In the middle stage of a robot joint's gearbox, this gear takes the drive from a 17-tooth pinion of module 1.5, 69 mm away, and passes up to 184 N m in either direction to its own shaft. The shaft's seat is 33.03 mm across and 22 mm long from a shoulder at zero, with an 8 × 7 × 18 key standing 3 mm out of it; the pinion's flanks are tapered by 1.25° each, its teeth are thinner toward zero, and a spring pushes it that way by up to 2.5 mm to remove play. Other wheels run 4 mm beyond either end of the seat and may come 2.5 mm nearer; everything runs in oil, gear flanks cannot be ground after hardening, and the yearly need is 3,000.

Centre distance and module give 2 × 69 / 1.5 − 17 = 75 teeth, with a tip circle of 115.5 mm.

Because the flanks stay as they leave the hob and the hardening, distortion has to be avoided. I hob the wheel in 42CrMo4 that is already tempered and harden only the teeth by induction, so the cold disc keeps its size. The bore is ground last, true to the pitch circle.

The teeth taper opposite to the pinion's and are thickest near zero, where their ends are relieved. That leaves 19 mm of bearing flank, and 16.5 mm once the spring has pushed the pinion its full 2.5 mm. The peak force of 184 / 0.05625 = 3,270 N then gives about 305 MPa at the root.

The disc is a plain 22 mm, the full seat, which leaves the running gaps free. A 33 mm bore on the 33.03 mm seat holds about 350 N m by shrinkage alone, and the broached keyway is a second safeguard.

CAD program (CadQuery, mm):

```python
"""Main second wheel. The shaft's shoulder, the brief's zero, lies at Z = 102."""

import math
import cadquery as cq

LEAD_IN = 0.5

module, teeth = 1.5, 75
level, width = 102, 22
taper = 1.25  # the degrees by which each flank leans along its tooth
seat = 33
key = (8, 7, 18, 4)  # width, height, length, depth in the shaft (DIN 6885)

top = level + width
middle = level + width / 2
root = module * (teeth / 2 - 1.25)
tip = module * (teeth / 2 + 1.1)


def crest(side):
    """The level where the tapered teeth of the pinion (1) or the wheel (-1) are thickest; beyond it their end is relieved."""
    return middle + side * (width / 2 - min(module, 2))


def wedge(z):
    """How much thicker a tapered pinion's teeth are at that level, and its wheel's thinner."""
    return 2 * math.tan(math.radians(taper)) * (z - middle)


def polar(radius, angle):
    return (radius * math.cos(math.radians(angle)), radius * math.sin(math.radians(angle)))


def flank(radius, thicker):
    """The angle from the tooth's middle, at that radius, of an involute of 20 degrees."""
    pressure = math.radians(20)
    base = module * teeth / 2 * math.cos(pressure)
    half = (math.pi / 2 + thicker / module) / teeth + math.tan(pressure) - pressure
    roll = math.acos(base / radius)
    return math.degrees(half - math.tan(roll) + roll)


def tooth_gap(z):
    """The outline of one tooth space, on the X axis. ridge: what two cuts side by side leave in the middle of its root."""
    away = abs(z - crest(-1))
    thicker = wedge(crest(1) - away)
    ridge = module * (0.01 + 0.09 * away / width)
    radii = [root + (tip - root) * (k / 5) ** 1.5 for k in (0, 3, 5)]
    low, mid, high = [polar(r, 180 / teeth - flank(r, thicker)) for r in radii]
    return (
        cq.Workplane("XY", origin=(0, 0, z))
        .moveTo(*low)
        .threePointArc((root + ridge, 0), (low[0], -low[1]))
        .threePointArc((mid[0], -mid[1]), (high[0], -high[1]))
        .threePointArc((tip, 0), high)
        .threePointArc(mid, low)
        .close()
        .val()
    )


wheel = (
    cq.Workplane("XY", origin=(0, 0, level))
    .circle(module * (teeth + 2) / 2)
    .circle(seat / 2)
    .extrude(width)
    .faces("|Z")
    .edges()
    .chamfer(LEAD_IN)
)

keyway_top = seat / 2 - key[3] + key[1] + 0.3
keyway = cq.Workplane("XY", origin=(0, 0, level)).box(
    keyway_top, key[0], width, centered=(False, True, False)
)

# Spur teeth between two levels; one tooth lies on +X.
gap = cq.Solid.makeLoft([tooth_gap(z) for z in (level, crest(-1), top)], True)
gaps = (
    cq.Workplane("XY")
    .polarArray(0, 180 / teeth, 360, teeth)
    .eachpoint(lambda loc: gap.moved(loc))
)

result = wheel.cut(keyway).cut(gaps)
```
